Cross piece that closes the front end of a mobile robot's welded aluminium frame. Datum: middle of the span, at the front plane and the deck's underside.
- Rails: it joins two side rails, inner faces 340 mm apart; their front ends lie 8 mm behind the front plane, and their tops are level with the deck's underside.
- Front cover: four M5 at ±117 and ±153 mm, 19 mm down, entering from the front.
- Sensor shelf: two M5 at ±20 mm, 20 mm down, entering from the rear; the shelf bears 60 mm behind the front plane and carries 0.7 kg.
- Service socket: two M5 at ±34 mm, 16 mm behind the front plane, entering from below; the socket bears 40 mm down.
- Load: at worst 200 N on the deck above mid-span.
- Outdoors, wet; the screws come out for service.
- 40 a year.

The three bolted faces lie 60 mm apart fore and aft and 40 mm down, so a 60 × 40 box section laid flat gives all of them without brackets. I saw it square to 340 mm from 6061-T6 and weld it between the rails.

Strength doesn't set the wall. With 200 N at mid-span the bending is 17 N m, and the section's modulus of about 5,950 mm³ keeps that near 3 MPa. The 2.5 mm wall is there to weld well and to grip threaded inserts, because it is too thin to tap for screws that come out again. All eight M5 points therefore get 7 mm holes with a small countersink for flush rivet nuts: four in front, two behind, two below. The cover, shelf and socket then sit flat on the tube. The holes are drilled in a jig before welding, and the piece is coated with the frame.

The model, in OpenSCAD:

```openscad
// Nose member. Origin in the middle of the tube, 30 behind the front plane and 20 below the deck's underside; x runs along the span to the robot's right, y ahead and z up.

$fn = 96;

DECK_TOP = 340;
FACING_T = 1;
PLY_T = 15;
TUBE_H = 60;
TUBE_W = 40;
TUBE_WALL = 2.5;
TUBE_R = 4;
FRAME_TOP = DECK_TOP - FACING_T - PLY_T;
RAIL_Y = 190;
RAIL_IN = RAIL_Y - TUBE_W / 2;
NOSE_X = -720;
FASCIA_SCREWS = [for (s = [-1, 1], p = [[117, 305], [153, 305], [RAIL_Y, 252]]) [s * p[0], p[1]]];
PORT_SCREW = [-704, 34];
SHELF_SCREW_Y = 20;
SHELF_SCREW_Z = 55;
SHELF = [0, 249];  // the front sensor shelf: y of its middle, and z of its underside from the ground
UP = [0, 0, 0];  // rotations that turn +z to each way
LEFT = [90, 0, 0];
RIGHT = [-90, 0, 0];
RIVET_HOLE = 7;
eps = 0.01;


module oblong(x, y, r) {
    offset(r = r) square([x - 2 * r, y - 2 * r], center = true);
}


module countersunk(bore, head, depth) {
    sink = (head - bore) / 2;
    translate([0, 0, -eps]) cylinder(d = bore, h = depth + 2 * eps);
    translate([0, 0, -eps]) cylinder(r1 = head / 2 + eps, r2 = bore / 2, h = sink + eps);
}


// For flush rivet nuts in the frame's walls.
module rivet_holes(points, way) {
    for (p = points)
        translate(p) rotate(way) countersunk(RIVET_HOLE, RIVET_HOLE + 1.2, TUBE_WALL);
}


// A length of box section along x, about the origin.
module box_tube(length, w = TUBE_W, h = TUBE_H, wall = TUBE_WALL) {
    rotate([90, 0, 90])
        linear_extrude(height = length, center = true)
            difference() {
                oblong(w, h, TUBE_R);
                oblong(w - 2 * wall, h - 2 * wall, max(TUBE_R - wall, 0));
            }
}


difference() {
    box_tube(2 * RAIL_IN, TUBE_H, TUBE_W);
    rivet_holes([for (s = [-1, 1]) [SHELF[0] + s * SHELF_SCREW_Y, -TUBE_H / 2, SHELF[1] + SHELF_SCREW_Z - FRAME_TOP + TUBE_W / 2]], RIGHT);
    rivet_holes([for (p = FASCIA_SCREWS) if (abs(p[0]) < RAIL_IN) [p[0], TUBE_H / 2, p[1] - FRAME_TOP + TUBE_W / 2]], LEFT);
    rivet_holes([for (s = [-1, 1]) [s * PORT_SCREW[1], TUBE_H / 2 + NOSE_X - PORT_SCREW[0], -TUBE_W / 2]], UP);
}
```
